Whole apples are too big for a small crusher's rollers to grip. A toothed plate between the roller pieces must tear off chunks and drag them in.

Requirements:
- Sits on a hexagon shaft, 17.46 mm across flats, between roller pieces 54 mm across.
- Each shaft carries four plates; neighbouring ones must bite one after the other.
- Passes through a groove in the opposite roller. That roller's axis is 56 mm away; the groove is 8.5 mm wide with a floor 25 mm across. Keep at least 1 mm from the floor.
- The shafts may shift by 2.4 mm against each other lengthwise.
- A jam can put the full 28 N m on one tooth.
- Acid juice, hosing, food contact.
- Eight per machine, 32,000 a year.

Tearing needs an edge that stays sharp in acid juice, so the plate is stainless 420, hardened. At 32,000 a year it is blanked and pierced in one tool from 3.04 mm strip, then tumbled and ground.

Two hooks stand opposite each other on a 54 mm disc that lies flush with the rollers. Their front edges lean forward, so they pull fruit inward. The hexagon bore lets each plate be set 60° on from its neighbour.

The tips are rounded to 1.6 mm, as a needle point would chip. They reach 41.7 mm and clear the groove's floor by 1.8 mm. Each side has 2.7 mm, a little more than the 2.4 mm shift.

The front edge is ground at 35° to the face, leaving a 0.4 mm land. Stress is highest near the narrow tip, another reason for hardening.

The model, in FreeCAD:

```python
"""Blade."""

from math import cos, radians, sin, sqrt, tan

import FreeCAD as App
import Part
from FreeCAD import Vector

HEX = 17.462  # 11/16 inch hexagon bar keys rollers and gears
HEX_BORE = HEX + 0.2
DRUM_D = 54
BLADE_T = 3.04
HOOK_R = 43
HOOK_RAKE = 10
HOOK_BACK = 75
BEVEL, BEVEL_LAND = 35, 0.4

ORIGIN, Z = Vector(0, 0, 0), Vector(0, 0, 1)


def polar(r, angle):
    return Vector(r * cos(radians(angle)), r * sin(radians(angle)), 0)


def hex_bore():
    corners = [polar(HEX_BORE / 2 / cos(radians(30)), 60 * i) for i in range(7)]
    return Part.Face(Part.makePolygon(corners)).extrude(Z * BLADE_T)


HOOK_TIP, HOOK_ROOT = Vector(HOOK_R, 0, 0), polar(DRUM_D / 2, -HOOK_RAKE)
CUTTING_EDGE = (HOOK_TIP, HOOK_TIP + (HOOK_ROOT - HOOK_TIP) * 0.85)


def blade_blank():
    heel = polar(DRUM_D / 2, -HOOK_BACK)
    chord = heel - HOOK_TIP
    sagitta = HOOK_R - sqrt(HOOK_R**2 - (chord.Length / 2) ** 2)
    back = (HOOK_TIP + heel) * 0.5 + Z.cross(chord).normalize() * sagitta
    # The drum shows from the heel of one hook to the root of the other
    drum = polar(DRUM_D / 2, -(HOOK_BACK + HOOK_RAKE + 180) / 2)
    half = [
        Part.LineSegment(HOOK_ROOT, HOOK_TIP).toShape(),
        Part.Arc(HOOK_TIP, back, heel).toShape(),
        Part.Arc(heel, drum, polar(DRUM_D / 2, -HOOK_RAKE - 180)).toShape(),
    ]
    outline = Part.Wire(half + [e.rotated(ORIGIN, Z, 180) for e in half])
    blank = Part.Face(outline).extrude(Z * BLADE_T)
    # Tips and roots of the hooks
    corners = [
        e
        for e in blank.Edges
        if abs(e.tangentAt(e.FirstParameter).z) > 0.99
        and abs(e.CenterOfMass.x) > DRUM_D / 3
    ]
    return blank.makeFillet(1.6, corners).cut(hex_bore())


tip, root = CUTTING_EDGE
run = BLADE_T / tan(radians(BEVEL))
inward = Z.cross(root - tip).normalize()
low = tip + Z * BEVEL_LAND
high = low + Z * BLADE_T
wedge = Part.Face(Part.makePolygon([low, high + inward * run, high, low])).extrude(
    root - tip
)
blade = blade_blank().cut(wedge).cut(wedge.rotated(ORIGIN, Z, 180))

result = blade
Part.show(result)
```
